A prosthetic thumb bends when a nut inside it pulls on its fixed base. The piece wanted is the tie between the two.

Its pins are Ø2 coiled spring pins, parallel and 51.5 mm apart, gripped in the nut and in the base. At both ends the tie sits in a slot 2.2 mm wide, whose floor is at least 2.5 mm from the pin's centre. As the nut travels 8 mm, the tie leans by a degree or so at the nut and turns through 50° in the base.

Measured from the nut's screw axis, the nut's pin lies at 7.2 mm and the base's between 8.6 and 9.5 mm. Beside the tie, a flat housing face lies at 5.6 mm, with a window where the nut runs. On the other side, along the 20 mm next to the nut, a cover's inner wall lies at 9.5 mm.

Pull: 540 N at most, never a push of note. Greased and dry. We need 1,500 a year.

A straight pull between two pins needs only a flat bar, so I laser-cut it from hard 301 spring stainless and ream the eyes. At 2 mm thick it has 0.1 mm a side in its slots.

The eyes are 4.2 mm across, which clears the slot floors. With 2.1 mm bores they run freely on pins that have opened up a little between their grips. Beside the bore 2.1 × 2 = 4.2 mm² remain: 540 / 4.2 = 129 MPa, well within this steel. The pin presses its bore with 540 / (2 × 2) = 135 MPa.

Between the eyes the bar narrows to 2.5 mm. A bar as wide as the eyes would touch housing or cover, since only 3.9 mm lie between them and the link also leans. The waist still stands at 108 MPa. Radii of 4 mm lead from eye to waist and avoid a notch.

The part in build123d (millimetres):

```python
"""Base link. The origin is the centre of the base's eye, at mid-thickness; z runs along the link to the nut's eye, and the pins lie along x."""

import math
from build123d import *

PIN_D = 2
HARD_RUN = 0.1  # what each bore is wider than its spring pin, which opens up a little between its grips
EYE_R = 2.1
THUMB_LEAN = 34
THUMB_ANCHOR = (-8.6, 4)
THUMB_NUT_Z = 50
THUMB_NUT_ARM = 7.2
THUMB_LINK_T = 2
CUT = Mode.SUBTRACT
X = Vector(1, 0, 0)


def belt(*spots):
    """The face inside a belt laid anticlockwise round circles (u, v, radius); no radius is a corner, a negative one a hollow."""
    spots = [(Vector(s[0], s[1]), s[2] if len(s) > 2 else 0) for s in spots]
    runs = []
    for (a, ra), (b, rb) in zip(spots, spots[1:] + spots[:1]):
        turn = math.atan2((b - a).Y, (b - a).X) + math.asin((ra - rb) / (b - a).length)
        right = Vector(math.sin(turn), -math.cos(turn))
        runs.append((a + right * ra, b + right * rb))
    edges = []
    for (p, q), (r, _) in zip(runs, runs[1:] + runs[:1]):
        edges.append(Edge.make_line(p, q))
        if (r - q).length > 1e-6:
            edges.append(Edge.make_tangent_arc(q, q - p, r))
    return Face(Wire(edges))


def along_x(face, x0, x1):
    """A side profile (y, z), extruded."""
    return Solid.extrude(Plane.YZ.offset(x0) * face, X * (x1 - x0))


def turned(*points):
    """A profile (diameter, z), revolved about z."""
    return Solid.revolve(Face(Wire.make_polygon([(d / 2, 0, z) for d, z in points])), 360, Axis.Z)


def hole(at, way, d, depth, sink=0, point=False):
    """Drills the piece in hand: from a point, with a 90 degree countersink and the drill's point if asked for."""
    mouth = [(sink, -1), (sink, 0), (d, (sink - d) / 2)] if sink else [(d, 0)]
    add(Plane(at, z_dir=way) * turned((0, mouth[0][1]), *mouth, (d, depth), (0, depth + 0.3 * d * point)), mode=CUT)


def cross_holes(d, *spots):
    for y, z in spots:
        hole((-20, y, z), X, d, 40)


def swung(point, angle):
    """A point (y, z) turned toward the palm."""
    c, s = math.cos(math.radians(angle)), math.sin(math.radians(angle))
    return (point[0] * c - point[1] * s, point[0] * s + point[1] * c)


def dog_bone(length, waist, far_eye=EYE_R):
    """A flat link's outline: two eyes, blended into a narrower bar."""
    blend = 4
    y = waist / 2 + blend
    near, far = (math.sqrt((eye + blend) ** 2 - y**2) + 0.4 for eye in (EYE_R, far_eye))
    return belt((0, 0, EYE_R), (y, near, -blend), (y, length - far, -blend), (0, length, far_eye), (-y, length - far, -blend), (-y, near, -blend))


def make_link(length, waist, thickness, bore):
    with BuildPart() as link:
        add(along_x(dog_bone(length, waist), -thickness / 2, thickness / 2))
        cross_holes(bore, (0, 0), (0, length))
    return link.part


def base_link():
    return math.dist(*BASE_LINK_ENDS), 2.5, THUMB_LINK_T, PIN_D + HARD_RUN


BASE_LINK_ENDS = swung(THUMB_ANCHOR, THUMB_LEAN), (-THUMB_NUT_ARM, THUMB_NUT_Z)

result = make_link(*base_link())
```
